- Carries a robot's whole arm on the output of its first shoulder joint.
- Datum: joint axis and the output bearing's face, z = 0; +z runs into the joint.
- Bearing: the turning inner ring is Ø74 at the face. Eight M6 screws on Ø44 pass through it into the reducer.
- Fixed parts: Ø100 from z = 2 to 46, with a rubber ring at z = 29 that needs a running surface of Ø101.
- A Ø12 cable tube on the axis is bonded in.
- Arm: a socket Ø69, 39 deep, whose rim stands at z = −6. Six M6 countersunk screws enter it radially at z = −17, every 60°.
- Load: 260 N m about the axis with 30 kg at full reach, 350 at peak; about 310 N m of bending with the arm out sideways.
- Room: Ø108 around the joint.
- Workshop dust. 20 a year.

Everything here is round about one axis and has to run true, so the hub is turned from 7075-T6 bar and then drilled. The high-strength alloy is for the threads: at 350 N m each of the six radial screws carries 350 / 0.0345 / 6 = 1.7 kN, in a wall of only 7 mm.

A 6 mm floor bolts to the bearing. A recess 1 mm deep and Ø74 centres it on the inner ring, and the Ø12.06 bore leaves a glue line round the cable tube. Outward, a Ø69 spigot reaches to z = −28 and fills 22 mm of the arm's socket, well past the screws. The floor's outer face at z = −6 is the shoulder that the arm's rim bears on.

Inward, a thin skirt, Ø106 outside and Ø101 inside, covers the fixed parts to z = 33. It gives the rubber ring its running surface and keeps dust out, with 0.5 mm of air over the reducer.

The model, in CadQuery:

```python
"""Pitch hub."""

import cadquery as cq

CLEAR = {2: 2.4, 2.5: 2.9, 3: 3.4, 4: 4.5, 5: 5.5, 6: 6.6, 8: 9, 10: 11, 12: 13}
SLIP = 0.04
GLUE_LINE = 0.06
LEAD_IN = 0.5

GEAR = 100  # outside of the circular spline and of the output bearing
RACE = 76  # where the rollers run
SPACER_END = 34
OUTPUT = (44, 6, 8)  # screws through output and bearing into the flexspline: circle, thread, count
GUIDE_TUBE = 12
FLOOR = 6
PITCH_SPIGOT, PITCH_SPIGOT_END, PITCH_SCREW_Z, PITCH_ANGLES = 69, -28, -17, range(0, 360, 60)

rim_bore = (PITCH_SPIGOT - 14) / 2
rim = (PITCH_SPIGOT - SLIP) / 2
skirt, skirt_end = (GEAR + 6) / 2, SPACER_END - 1

# The hub's inside: a skirt over the seal, a recess for the bearing's inner ring, a bore for the guide tube.
seal = (GEAR + 1) / 2
recess = (RACE - 2) / 2
tube = (GUIDE_TUBE + GLUE_LINE) / 2
recess_edge = 0.3

profile = [
    (rim_bore, -FLOOR),
    (rim_bore, PITCH_SPIGOT_END + LEAD_IN),
    (rim_bore + LEAD_IN, PITCH_SPIGOT_END),
    (rim - LEAD_IN, PITCH_SPIGOT_END),
    (rim, PITCH_SPIGOT_END + LEAD_IN),
    (rim, -FLOOR),
    (skirt - LEAD_IN, -FLOOR),
    (skirt, -FLOOR + LEAD_IN),
    (skirt, skirt_end - LEAD_IN),
    (skirt - LEAD_IN, skirt_end),
    (seal + LEAD_IN, skirt_end),
    (seal, skirt_end - LEAD_IN),
    (seal, 1),
    (recess + recess_edge, 1),
    (recess, 1 - recess_edge),
    (recess, 0),
    (tube + LEAD_IN, 0),
    (tube, -LEAD_IN),
    (tube, -FLOOR + LEAD_IN),
    (tube + LEAD_IN, -FLOOR),
]
hub = cq.Workplane("XZ").polyline(profile).close().revolve(360, (0, 0, 0), (0, 1, 0))

circle, thread, count = OUTPUT
output_holes = (
    cq.Workplane("XY", origin=(0, 0, -FLOOR))
    .polarArray(circle / 2, 180 / count, 360, count)
    .circle(CLEAR[thread] / 2)
    .extrude(FLOOR + 1)
)
hub = hub.cut(output_holes)

pitch_hole = (
    cq.Workplane("YZ", origin=(PITCH_SPIGOT / 2 - 9, 0, PITCH_SCREW_Z))
    .circle(6 / 2)
    .extrude(9)
)
for angle in PITCH_ANGLES:
    hub = hub.cut(pitch_hole.rotate((0, 0, 0), (0, 0, 1), angle))

result = hub
```
